Beside the barrel of a fire nozzle, a small screw drive pushes a yoke to and fro. It needs a side wall against spray, grit and fingers. One per robot, 150 a year.

The wall stands on a flat plate. That plate's edge is a round of 50 radius about the jet, another of 26 radius about the drive screw 68 away, and the two tangents between. Inside, the yoke reaches 43 from the jet's axis. A bearing block has two ears of 5 radius, 61 from the jet toward the screw and 22 to either side. A flat front closes the top, with its inner face 48 above the plate, where it also stops the yoke. It is welded to your part, and two screws inside the wall hold it down to the plate.

Water that gets in drains through a gutter in the plate, under your part.

The wall only keeps things out, so it is sheet: 1.5 mm 304, which needs no paint where spray and knocks would chip it. A strip is laser-cut, rolled to shape and closed by one welded seam on a straight flank.

Its outside follows the plate's edge exactly, rounds of 50 and 26 with their tangents. That gives no ledge for water and the most room within. The inner face is 5.5 from the yoke and 1.4 from the block's ears, the tightest place; a wall set further in would soon touch them.

It is 48 high all round, so the front lies square and meets the yoke evenly. The lower edge stays plain. The gutter passes beneath it, and a notch would only let more spray in.

The part in CadQuery (millimetres):

```python
"""Shroud band."""

import math
import cadquery as cq

NOZZLE_PLATE_Z = 100
NOZZLE_PLATE_T = 20
NOZZLE_R = 50
ACTUATOR_X = -68
ACTUATOR_R = 26
NOZZLE_FACE = NOZZLE_PLATE_Z + NOZZLE_PLATE_T
SHROUD_END, SHROUD_T = 168, 1.5


def pear(r, small_r):
    """Two rounds, on the jet's axis and on the actuator's, and their tangents."""
    lean = math.pi - math.acos((r - small_r) / -ACTUATOR_X)
    big = (r * math.cos(lean), r * math.sin(lean))
    small = (ACTUATOR_X + small_r * math.cos(lean), small_r * math.sin(lean))
    return (
        cq.Workplane("XY")
        .moveTo(big[0], -big[1])
        .threePointArc((r, 0), big)
        .lineTo(*small)
        .threePointArc((ACTUATOR_X - small_r, 0), (small[0], -small[1]))
        .close()
    )


lean = 180 - math.degrees(math.acos((NOZZLE_R - ACTUATOR_R) / -ACTUATOR_X))
length = SHROUD_END - NOZZLE_FACE

# the gap for the welded seam, in the flank at +Y
gap = (
    cq.Workplane("XY")
    .box(4 * SHROUD_T, 0.3, length, centered=(True, True, False))
    .translate((NOZZLE_R, -ACTUATOR_X / 2.2, 0))
    .rotate((0, 0, 0), (0, 0, 1), lean)
)

band = (
    pear(NOZZLE_R, ACTUATOR_R)
    .extrude(length)
    .cut(pear(NOZZLE_R - SHROUD_T, ACTUATOR_R - SHROUD_T).extrude(length))
    .cut(gap)
)

result = band
```
